Inside a positioner's column, the front wall needs support against its side walls. Datum: floor and inner face of the front wall.

The column is 384 mm wide inside, with 8 mm walls and 16 mm inside corner radii. It is still open at the back when your piece goes in. A 20 mm thick gear seat covers the front wall from 700 to 1,057 mm height, so your piece must end below 700 mm. The seat goes in after your piece is welded, and dowels fix its height. Motor cables pass above it, from about 170 mm behind the wall.

The loaded swing arm in front puts 2.9 kN m on the seat, which presses the wall inward at the seat's lower edge. Two columns per station make 400 pieces a year.

The seat is 357 mm high, so the moment presses its lower edge inward with about 2,900 / 0.357 = 8.1 kN. A level plate directly under that edge can carry this to both side walls.

I use 12 mm S235, laser cut, 384 mm wide to meet both sides, with its top at 698 mm. It reaches 100 mm back, short of the cables. As a beam between the side walls it sees 8.1 kN × 384 mm / 8 = 389 N m. Lying flat, it works in its strong direction: 12 × 100² / 6 = 20,000 mm³, which gives 19 MPa.

The two front corners are cut off by 16 mm, so the plate clears the column's inside radii and sits flat on the front wall.

The top leaves a gap of 2 mm under the seat, and the front edge is welded from below only. With its top at 700 mm, a plate welded in 1 mm too high would keep the seat off its dowels, and so would a bead along the top front edge.

The part in FreeCAD (millimetres):

```python
"""Column rib. Ties the column's front to its sides, under the tilt seat.

z = 0 is the floor. x = 0 is the front wall's outer face, so its inner face is at x = -8.
"""

import FreeCAD as App
import Part
from FreeCAD import Vector

COLUMN = 400
COLUMN_T = 8
COLUMN_R = 24
TILT_SEAT_LOW = 700
SEAT_GAP = 2  # for the welding tolerance; the front edge is welded from below only
RIB_T = 12
RIB_W = 100

half, corner = COLUMN / 2 - COLUMN_T, COLUMN_R - COLUMN_T
front, back = -COLUMN_T, -COLUMN_T - RIB_W
z = TILT_SEAT_LOW - SEAT_GAP - RIB_T

outline = Part.makePolygon([
    Vector(back, -half, z),
    Vector(front - corner, -half, z),
    Vector(front, -half + corner, z),
    Vector(front, half - corner, z),
    Vector(front - corner, half, z),
    Vector(back, half, z),
    Vector(back, -half, z),
])
rib = Part.Face(outline).extrude(Vector(0, 0, RIB_T))

result = rib
Part.show(result)
```
